On the left and right of a furnace that holds zinc at 420 °C, an insulating wall must keep the heaters' warmth from the steel casing; 60 walls are needed a year. Measured from the furnace's middle, the casing's inner face is 297 mm out, the nearest heater rods, 20 mm in diameter and up to 870 °C hot, run front to back with their axes 222 mm out, and the front and back linings' inner faces are 227 mm ahead and 223.6 mm behind. The wall stands on the floor lining, 56.3 mm above the furnace's underside, and supports the edge of a light top lining at 260.5 mm.

Only the thickness is open here, and heat decides it. Ceramic fibre board stands the heaters' 870 °C, insulates well and is stiff enough to carry the top lining's edge.

I make it 50 mm thick. With the hot face at 870 °C, the casing at 155 °C and a conductivity of about 0.15 W/mK, one wall loses 0.15 × 0.092 × 715 / 0.05 = 197 W. The casing settles there because its painted steel sheds as much to a room at 25 °C, at about 16.5 W/m²K: 16.5 × 0.092 × 130 = 197 W. That is an estimate still to be tested; 25 mm would nearly double it. A casing that hot burns at a touch, so both sides need a guard before the furnace is run. The heaters stay 297 − 50 − 232 = 15 mm clear of the board, so they don't touch it.

Length and height, 450.6 × 204.1 mm, fill the space between the other linings and leave no open gap to the casing. The heaters run alongside, so the block needs no holes.

It is routed from flat board, which needs no mould, and set in refractory cement.

The model, in CadQuery:

```python
"""Side lining.

x = 0 is the middle of the wall's thickness, which stands 272 mm out from the furnace's middle, on either side.
y runs backward from the furnace's middle, and z up from its underside.
"""

import cadquery as cq

GA11 = 3.04
PL6 = 6.35
PL10 = 9.53
FURNACE_Y = 280
FURNACE_H = 320
LINING = 50

LINED_Y = (GA11 - FURNACE_Y, FURNACE_Y - PL6)
LINED_Z = (PL6 + LINING, FURNACE_H - PL10 - LINING)

result = (
    cq.Workplane("XY")
    .box(
        LINING,
        LINED_Y[1] - LINED_Y[0] - 2 * LINING,
        LINED_Z[1] - LINED_Z[0],
        centered=(True, False, False),
    )
    .translate((0, LINED_Y[0] + LINING, LINED_Z[0]))
)
```
